Four of these hold a wire feeder's steel bracket above the cast aluminium elbow of a welding robot, 6,000 a year in all. Each stands on a milled round face, 22 mm across, with an M8 thread in its centre. The underside of the bracket has to lie 27 mm above those faces, and its plate is 6 mm thick with 9 mm holes. An M8 screw passes through plate and post and clamps them with about 15 kN. The arm swings fast with the feeder on top, so the joint must not settle or work loose. Expect spatter and dust.

The joint relies on clamping force, so the post is a plain steel sleeve in pure compression. It is 27 mm long, as the bracket's height demands, and 20 mm across, which keeps it on the 22 mm face.

With a 9 mm bore for the M8 screw, its end face inside the chamfer is π/4 × (19² − 9²) = 220 mm². At 15 kN that is 68 MPa, easy for C45 and modest for the aluminium under it.

It is turned from bar, and the lathe faces both ends square to the bore; all four must come out equally long, or the bracket is bent as it is screwed down. The outer edges have 0.5 mm chamfers, and the post is blackened.

The part in CadQuery (millimetres):

```python
"""Bracket post."""

import cadquery as cq

CLEAR = {3: 3.4, 4: 4.5, 5: 5.5, 6: 6.6, 8: 9, 10: 11, 12: 13.5}

ELBOW_TOP = 80
BRACKET_Z = 104
SPACER_SEAT = ELBOW_TOP - 3
SPACER_H = BRACKET_Z - SPACER_SEAT
EDGE = 0.5  # lead-in chamfer on the outside corners; the bore stays sharp

post = (
    cq.Workplane("XY")
    .circle(20 / 2)
    .extrude(SPACER_H)
    .edges("%CIRCLE")
    .chamfer(EDGE)
    .faces(">Z")
    .workplane()
    .hole(CLEAR[8])
)

result = post
```
